A servo motor's magnets sit in three rows on cores, 55 mm long in all, and this is the core for one row. The shaft seat is 22.04 mm across. One straight key, 4 mm wide and 1.5 mm proud of the shaft, reaches into all three rows. Each row has six tiles of alternating polarity, 54 degrees wide, 4 mm thick and 19.7 mm from the axis inside, with room for glue. The core should place them evenly. To smooth the torque, each row must stand 6.67 degrees further round than the one before, yet we want one shape for all 15,000 a year. The core carries the flux between poles, 0.65 T on average at 24.4 mm radius, and a third of the 8 N m peak.

One shape can serve all rows if it has three keyways. They lie 126.67 degrees apart from the middle one: 120 degrees is a whole pair of poles, which changes nothing, and the other 6.67 degrees is the stagger. Sintering forms keyways and ribs in one stroke, so they cost nothing extra; only the bore is reamed, to 22 mm for a 0.04 mm press fit.

The keyways are 4.2 mm wide, so no batch binds on the key. The key sets the angle only to within half a degree either way, and the press fit then holds the core wherever it lies in that play. Two neighbouring rows could thus miss their 6.67 degrees by 0.9. The pressing tool must therefore hold every core to the same side of the play from the start, which keeps the stagger true.

The body is 39.3 mm across, leaving 0.05 mm for glue, and 18.33 mm long. Six ribs, 1.9 mm wide and 1.2 mm high, stand in the 2.06 mm gaps between tiles. Behind a keyway 6.85 mm of steel is left. Half a pole's flux would bring it to 1.2 T, and it carries less, as the keyways lie near the middles of poles. A 0.5 mm chamfer at one end leads the shaft in.

CAD program (build123d, mm):

```python
"""Rotor core. One of three rows."""

from build123d import *

GLUE = 0.05
SLOTS = 18
POLES = 6
SLOT_ANGLE = 360 / SLOTS
SHEET_T = 0.5
STATOR = dict(outside=80, bore=49.5, opening=1.8, lip=25.6, bottom=35, tooth=4.2, sheets=110)
STACK_L = STATOR["sheets"] * SHEET_T
CORE_BORE = 22
ROTOR_D = 48
BANDAGE_T = 0.3
MAGNET_T = 4
MAGNET_ROWS = 3
MAGNET_L = STACK_L / MAGNET_ROWS
MAGNET_OD = ROTOR_D - 2 * BANDAGE_T
CORE_D = MAGNET_OD - 2 * MAGNET_T - 2 * GLUE
STAGGER = SLOT_ANGLE / MAGNET_ROWS  # from row to row, for a skew of one slot
KEYWAY_ANGLE = 120 + STAGGER  # each row of the core sits on another of its three keyways
CORE_RIB = (1.9, 1.2)  # wide and high, between the tiles
ROTOR_KEY = dict(wide=4, high=4, long=45, in_shaft=2.5, in_hub=1.8, play=0.2)  # DIN 6885 A 4 x 4 x 45
RING_EDGE = 0.5


def rotor_core_outline():
    """Six ribs place the tiles; a pole's middle lies on +y."""
    with BuildSketch() as outline:
        Circle(CORE_D / 2)
        with PolarLocations(CORE_D / 2, POLES):
            RectangleRounded(2 * CORE_RIB[1], CORE_RIB[0], 0.3)
    return outline.sketch


def rotor_core_bore(d):
    with BuildSketch() as bore:
        Circle(d / 2)
        for k in (-1, 0, 1):
            with PolarLocations(CORE_BORE / 2 + ROTOR_KEY["in_hub"], 1, 90 + k * KEYWAY_ANGLE):
                RectangleRounded(ROTOR_KEY["high"], ROTOR_KEY["wide"] + ROTOR_KEY["play"], 0.25, align=(Align.MAX, Align.CENTER))
    return bore.sketch


with BuildPart() as core:
    with BuildSketch():
        add(rotor_core_outline())
        add(rotor_core_bore(CORE_BORE), mode=Mode.SUBTRACT)
    extrude(amount=MAGNET_L)
    with Locations((0, 0, MAGNET_L)):
        Cone(CORE_BORE / 2, CORE_BORE / 2 + RING_EDGE, RING_EDGE, align=(Align.CENTER, Align.CENTER, Align.MAX), mode=Mode.SUBTRACT)

result = core.part
```
